A placing head of 12 kg runs along a beam that itself is flung back and forth at up to 33 m/s². The beam must stay stiff and light.

Coordinates: length from the middle, depth forward from the carriages' centre, height from their top.
- A carriage under each end: four M6 screws at 526.5 ± 11.5, depth ± 25, and two 6 mm dowels at depth ± 38.
- Two size 15 guide rails, 970 mm long, on the front at depth 45, heights 13 and 97. M4 screws every 60 mm. The lower rail needs an edge to bear on.
- A ball screw at depth 40, height 55. Its nut flange is 62 mm deep and 48 mm high.
- The screw's bearing blocks bolt on 32 mm behind its axis, with M5 at 452 and 468, 18 mm above and below.
- A motor plate on one end, at +548: four M6 at depth -40 and -12, heights 11 and 99.
- On top: the energy chain's mast at the motor's end, with two M5 at 526, depth -10 and 30; a limit sensor on each side of the middle, with M3 at 420 and 433, depth 39; three cable clips at -100, 140 and 380, with M4 at depth -42 and 40.
- Give at mid-span from the head: under 0.05 mm. Mass: under 20 kg.
- 600 a year.

The head pushes 12 x 33 = 400 N at mid-span. The section is the same from end to end, and 600 beams a year use about 660 m of it, so I have it extruded in 6063-T6 and machine only the holes and the seats of the rails, carriages, bearing blocks and motor plate. As extruded, these faces can be some tenths of a millimetre out, and the guides and the screw would bind.

It is 100 mm deep and 110 mm high. The screw lies in a channel at the front, whose floor passes 1 mm behind the nut flange. Two closed cells behind it save weight. Top and bottom stay 22 mm thick, enough for the carriage screws' 16 mm of thread. I is 5.0 million mm⁴, so the beam gives 400 x 1,053³/(48 x 69,000 x 5.0 million) = 0.03 mm.

A 2 mm ledge along the lower pad sets the first rail straight. The wall behind the channel is 7 mm, which carries the M5 threads of the bearing blocks. At 1,096 mm long the beam weighs about 17.8 kg.

CAD program (CadQuery, mm):

```python
"""X beam."""

import cadquery as cq

CENTRE = [(0, 0)]
SIDES = (-1, 1)


def both(points):
    """The points and their mirror images, left and right."""
    return [(side * u, v) for u, v in points for side in SIDES]


def row(count, pitch, middle=0):
    return [middle + pitch * (k - (count - 1) / 2) for k in range(count)]


def grid(wide, high, middles=CENTRE):
    """The corners of a rectangle about each middle."""
    return [(u + du, v + dv) for u, v in middles for du in row(2, wide) for dv in row(2, high)]


def pair(du, dv, middles=CENTRE):
    """Two opposite points about each middle."""
    return [(u + side * du, v + side * dv) for u, v in middles for side in SIDES]


LEAD_IN = 0.5
X_GUIDE_WIDTH = 15
MAST_SCREWS = [(526, -10), (526, 30)]
BEAM_HALF, BEAM_BACK, BEAM_FACE, BEAM_H, CHANNEL_Y, CHANNEL_H = 548, -55, 45, 110, 8, 58
BEAM_CELLS, BEAM_CELL, BEAM_CELL_R = [(-38, 55), (-10, 55)], (22, 66), 5
BEAM_BOLTS, BEAM_DOWELS = grid(23, 50, [(526.5, 0)]), pair(0, 38, [(526.5, 0)])
X_RAILS_Z = (13, 97)
X_RAIL_SCREWS = row(16, 60)
LEDGE, LEDGE_Z = 2, X_RAILS_Z[0] - X_GUIDE_WIDTH / 2
X_LIMIT = 378
FLAG = (60, 40, 26)
LIMIT_AT = (X_LIMIT + FLAG[0] / 2, 39)
LIMIT_SCREWS = [(12, 0), (25, 0)]
SCREW_Z = 55
HOUSING_X = 506
HOUSING_SCREWS = grid(16, 36, [(-46, 0)])
MOTOR_PLATE_SCREWS = grid(28, 88, [(-26, 55)])
CLIPS_X = (-100, 140, 380)
CLIP_Y = -1
CLIP_SCREWS = pair(0, 41)


def tap(d, points, plane, origin, depth):
    """Tapped holes, at the major diameter."""
    return cq.Workplane(plane, origin=origin).pushPoints(points).circle(d / 2).extrude(depth)


def seat(d, points, depth):
    """Bores of H7 with a lead-in."""
    bore = (
        cq.Workplane("XZ")
        .polyline([(0, 0), (d / 2 + LEAD_IN, 0), (d / 2, LEAD_IN), (d / 2, depth), (0, depth)])
        .close()
        .revolve(360, (0, 0), (0, 1))
        .val()
    )
    return cq.Workplane("XY").pushPoints(points).eachpoint(lambda loc: bore.moved(loc))


def beam_section():
    """The outline, with the channel in which the ball screw lies; the two closed cells behind it are cut later."""
    low, high = SCREW_Z - CHANNEL_H / 2, SCREW_Z + CHANNEL_H / 2
    return [
        (BEAM_BACK, 0), (BEAM_FACE, 0), (BEAM_FACE, low), (CHANNEL_Y, low),
        (CHANNEL_Y, high), (BEAM_FACE, high), (BEAM_FACE, BEAM_H), (BEAM_BACK, BEAM_H),
    ]


HOUSING_BOLTS = both([(HOUSING_X + u, SCREW_Z + v) for u, v in HOUSING_SCREWS])
LIMIT_BOLTS = both([(LIMIT_AT[0] + u, LIMIT_AT[1]) for u, _ in LIMIT_SCREWS])
RAIL_BOLTS = [(x, z) for x in X_RAIL_SCREWS for z in X_RAILS_Z]
CLIP_BOLTS = [(x, CLIP_Y + v) for x in CLIPS_X for _, v in CLIP_SCREWS]

END = (-BEAM_HALF, 0, 0)
TOP = (0, 0, BEAM_H)

beam = (
    cq.Workplane("YZ", origin=END)
    .polyline(beam_section())
    .close()
    .extrude(2 * BEAM_HALF)
    .edges("|X")
    .edges("not >Y")
    .fillet(2)
)
# the lower rail bears on it
ledge = cq.Workplane("XY", origin=(-BEAM_HALF, BEAM_FACE, 0)).box(2 * BEAM_HALF, LEDGE, LEDGE_Z, centered=False)
cells = (
    cq.Workplane("YZ", origin=END)
    .pushPoints(BEAM_CELLS)
    .rect(*BEAM_CELL)
    .extrude(2 * BEAM_HALF)
    .edges("|X")
    .fillet(BEAM_CELL_R)
)

result = (
    beam.union(ledge)
    .cut(cells)
    .cut(tap(4, RAIL_BOLTS, "XZ", (0, BEAM_FACE, 0), 14))
    .cut(tap(3, LIMIT_BOLTS, "XY", TOP, -9))
    .cut(tap(5, MAST_SCREWS, "XY", TOP, -13))
    .cut(tap(5, HOUSING_BOLTS, "XZ", (0, CHANNEL_Y, 0), CHANNEL_Y - BEAM_CELLS[1][0]))
    .cut(tap(6, both(BEAM_BOLTS), "XY", (0, 0, 0), 16))
    .cut(seat(6, both(BEAM_DOWELS), 12))
    .cut(tap(6, MOTOR_PLATE_SCREWS, "YZ", (BEAM_HALF, 0, 0), -17))
    .cut(tap(4, CLIP_BOLTS, "XY", TOP, -12))
)
```
